Two ferrite discs in the wooden base of a children's pendulum are strong enough to be dangerous if swallowed. This piece shuts them in for good. Measure from the centre of the base's top face, x toward the arm.

- Pockets: 25.6 mm across, at y = ±16; the discs lie 0.2 mm below the face.
- Base: a plywood hexagon, 45 mm from centre to corner, one corner toward +x.
- Arm: 6 mm thick, in the plane y = 0, from x = 22.5 outward. It is bedded in epoxy after this piece is on, and some squeezes out.
- A printed card, 0.3 mm thick, lies on top and must lie flat. The arm bridges it 2.8 mm above the base.
- It must hold through soak, drop, impact and pull tests, and should not catch the eye from the side.
- Yearly need: 5,000.

Plywood on plywood glues well and swells alike, so this is 2 mm birch plywood, fixed all round the pockets with waterproof wood glue. With the card on it, 0.5 mm stays free under the arm's bridge.

The outline is a hexagon 38.5 mm from centre to corner. It leaves a glue land of 4.5 mm outside each pocket and 6.4 mm between the two. Its edge stands 5.6 mm inside the base's, in the card's shadow and away from prying fingers.

An open notch, 8 mm wide from x = 21.5, clears the arm by 1 mm and gives the squeezed-out epoxy somewhere to stay below the card. Corners are rounded, 5 mm outside and 0.5 mm at the notch's mouth. It is all one laser contour, with no tool to pay for.

The part in CadQuery (millimetres):

```python
"""Cover."""

import cadquery as cq

PLY = 6  # set to the measured sheet, from which base and arm are cut side by side
HEX_CORNER_R = 5
TIP_R = 0.5  # on the small corners of the wooden pieces
COVER_R, COVER_T, COVER_PLAY = 38.5, 2, 1  # centre to corner, thickness, and room round the arm
FOOT_FRONT = 22.5

cover = (
    cq.Workplane("XY")
    .polygon(6, 2 * COVER_R)
    .extrude(COVER_T)
    .edges("|Z")
    .fillet(HEX_CORNER_R)
)

# Notch for the arm
notch = cq.Workplane("XY", origin=(FOOT_FRONT - COVER_PLAY, 0, 0)).box(
    COVER_R, PLY + 2 * COVER_PLAY, COVER_T, centered=(False, True, False)
)
cover = cover.cut(notch).edges("|Z").edges(">X").fillet(TIP_R)

result = cover
```
